This is the rotating top of a drone motor; it joins the magnet ring to the propeller. Heights are in mm from the motor's mounting face, on the rotor's axis.
- Shaft: a 7.5 mm collar whose top is at 17.8, then a 6.02 mm seat up to 22.
- Steel ring: 28 outside, 26 bore, from 8.3 to 20.5. It is bonded on and holds fourteen magnets, 4.5 wide and 1.5 thick, evenly spaced, their tops at 18.8.
- Stator: core 22.5 across up to 18.8; windings between radii 6.9 and 10.3 up to 20.6.
- Propeller: its 26 mm hub is screwed down on the bell's top at 22.5. Its underside is open to air between diameters 10.6 and 20.8.

It passes 0.12 N m at up to 9,000 rpm. The windings need cooling air. Outdoors, dry; 8,000 a year.

The steel ring carries the magnetic flux, so the bell can be light, non-magnetic 6061-T6. It is turned from bar, which keeps bore, spigot and propeller face true to one another, then milled for the vents and magnet seats.

A 9 mm hub reaches down to the shaft's collar. Its 6 mm bore is 0.02 mm under the shaft, over about 4 mm of length. The web is 1.3 mm thick, which leaves 0.6 mm above the windings. Six 5 mm vents on a 16.5 mm circle, 118 mm² in all, lead into the propeller's air ring.

Outside, a spigot fits the ring's bore with a 0.02 mm film of adhesive, and a flange stops the ring at 20.5. Fourteen seats, 4.6 mm wide and 1 mm deep, are cut into the spigot's lower edge. The teeth left between them space the magnets, and the seat floors set their height without a jig.

The part in CadQuery (millimetres):

```python
"""Rotor bell. The teeth on its spigot space the magnets, which stop on the floors between them."""

import cadquery as cq

STATOR_Z = 8.8
STATOR_H = 10
POLES = 14
MAGNET_T = 1.5
MAGNET_SEAT_W = 4.6
MAGNET_TOP = STATOR_Z + STATOR_H
BELL_D = 28
RING_BORE = 26
RING_TOP = 20.5
BELL_TOP = 22.5
BELL_EDGE_R, BELL_WEB, SPIGOT_BORE = 1.2, 1.3, 24
BELL_HUB_D, BELL_HUB_Z = 9, 17.8
VENTS, VENT_D, VENT_PCD = 6, 5, 16.5
BOND = 0.02
STUD_D = 6


spigot, under = RING_BORE / 2 - BOND, BELL_HUB_Z
web = BELL_TOP - BELL_WEB

bell = (
    cq.Workplane("XZ")
    .moveTo(STUD_D / 2 + 0.3, BELL_HUB_Z)
    .lineTo(BELL_HUB_D / 2, BELL_HUB_Z)
    .lineTo(BELL_HUB_D / 2, web)
    .lineTo(SPIGOT_BORE / 2, web)
    .lineTo(SPIGOT_BORE / 2, under)
    .lineTo(spigot - 0.3, under)
    .lineTo(spigot, under + 0.3)
    .lineTo(spigot, RING_TOP)
    .lineTo(BELL_D / 2, RING_TOP)
    .lineTo(BELL_D / 2, BELL_TOP - BELL_EDGE_R)
    .tangentArcPoint((BELL_D / 2 - BELL_EDGE_R, BELL_TOP), relative=False)
    .lineTo(STUD_D / 2, BELL_TOP)
    .lineTo(STUD_D / 2, BELL_HUB_Z + 0.3)
    .close()
    .revolve(360, (0, 0), (0, 1))
)

vents = (
    cq.Workplane("XY", origin=(0, 0, web))
    .polarArray(VENT_PCD / 2, 0, 360, VENTS)
    .circle(VENT_D / 2)
    .extrude(BELL_WEB)
)
magnet_seats = (
    cq.Workplane("XY", origin=(0, 0, under))
    .polarArray(SPIGOT_BORE / 2, 0, 360, POLES)
    .rect(2 * MAGNET_T, MAGNET_SEAT_W)
    .extrude(MAGNET_TOP - under)
)

result = bell.cut(vents).cut(magnet_seats)
```
